- One long side of a beam that carries two wheels under a pipe. A matching side stands parallel, 106 mm away.
- Datum: midway between the two jacks, at the height of their pins. x along the beam, z up.
- Jack pins: 24 mm, at x = ±334. One jack may be run 152 mm ahead of the other.
- Wheel carriers slide on a 16 x 10 mm bar, 728 mm long, whose top is at z = 104 and whose inner edge is flush with this part's inner face. They are held by 16 mm pins at z = 65, at x = ±43, 90, 137, 184 and 231.
- Cross plates meet it at x = 0 and ±361. Tubular hand grips, 26.9 mm, meet it at x = ±438, z = 82.
- Load on this side: 4.45 kN down at each wheel, at worst at x = ±88, and 2.6 kN outward on each carrier pin.
- Hand-nut arms turn below z = −41. 600 a year.

All the interfaces are holes and edges in one plane, so it is a flat laser-cut plate: 6 mm S355, 920 mm long and 125 mm deep.

With the wheels innermost, 4.45 kN × 246 mm = 1.1 kN m, about 103 MPa in the section through a pin hole, even if the bar takes no share.

The top edge has a notch 10 mm deep and 728 mm long. The bar lies in it and bears on the plate from end to end; a weld underneath keeps its overhang from tipping.

The right jack's pin has a round 24.5 mm hole. With one jack 152 mm ahead, the distance between pins grows by 17 mm, so the left hole is a slot that lets the pin move 18 mm outward and 2 mm inward.

The carrier holes are 17 mm for easy pinning by hand. Each end rises to a nose of 22 mm radius round the grip, with a 17 mm hole into the tube and a window beside it. The lower edge, at z = −21, is 20 mm above the arms with the beam level, and still 10 mm at full tilt.

The model, in OpenSCAD:

```openscad
// Beam plate. From the middle of its lower edge. The rail lies in the notch of its top edge.

$fn = 96;

PLATE = 6;
POST_X = 334;
BEAM_Z = 447;
BEAM_H = 125;
GRIP_X = 438;
NOSE_R = 22;
HEEL_X = 380;
WEB_X = 361;
RAIL = 10;
RAIL_L = 2 * WEB_X + PLATE;
WINDOW_X = 378;
WINDOW_LOW = 26;
WINDOW_TIP = [424, 86];
WINDOW_TOP = 414;
WINDOW_R = 5;
PIVOT_Z = 468;
PIVOT_HOLE = 24.5;
// the left pivot floats: either jack runs its whole stroke with the other at half
SLOT_IN = 2;
SLOT_OUT = 18;
// in the first, a carrier clears the middle web's welds
HOLE_D = 17;
HOLE_Z = 533;
HOLE_FIRST = 43;
HOLE_PITCH = 47;
HOLES = 5;

grip = BEAM_H - NOSE_R;

module window() {
    offset(r = WINDOW_R) offset(delta = -WINDOW_R)
        polygon([[WINDOW_X, WINDOW_LOW], WINDOW_TIP, [WINDOW_TOP, grip], [WINDOW_X, grip]]);
}

module half() {
    difference() {
        union() {
            square([HEEL_X, BEAM_H - RAIL]);
            // end, from the rail's notch to the nose
            hull() {
                translate([RAIL_L / 2, 0]) square([HEEL_X - RAIL_L / 2, BEAM_H]);
                translate([GRIP_X, grip]) circle(NOSE_R);
            }
        }
        window();
        translate([GRIP_X, grip]) circle(d = HOLE_D);
        for (k = [0 : HOLES - 1])
            translate([HOLE_FIRST + k * HOLE_PITCH, HOLE_Z - BEAM_Z]) circle(d = HOLE_D);
    }
}

linear_extrude(height = PLATE, center = true)
    difference() {
        union() {
            half();
            mirror([1, 0]) half();
        }
        translate([POST_X, PIVOT_Z - BEAM_Z]) circle(d = PIVOT_HOLE);
        hull()
            for (x = [-SLOT_OUT, SLOT_IN])
                translate([-POST_X + x, PIVOT_Z - BEAM_Z]) circle(d = PIVOT_HOLE);
    }
```
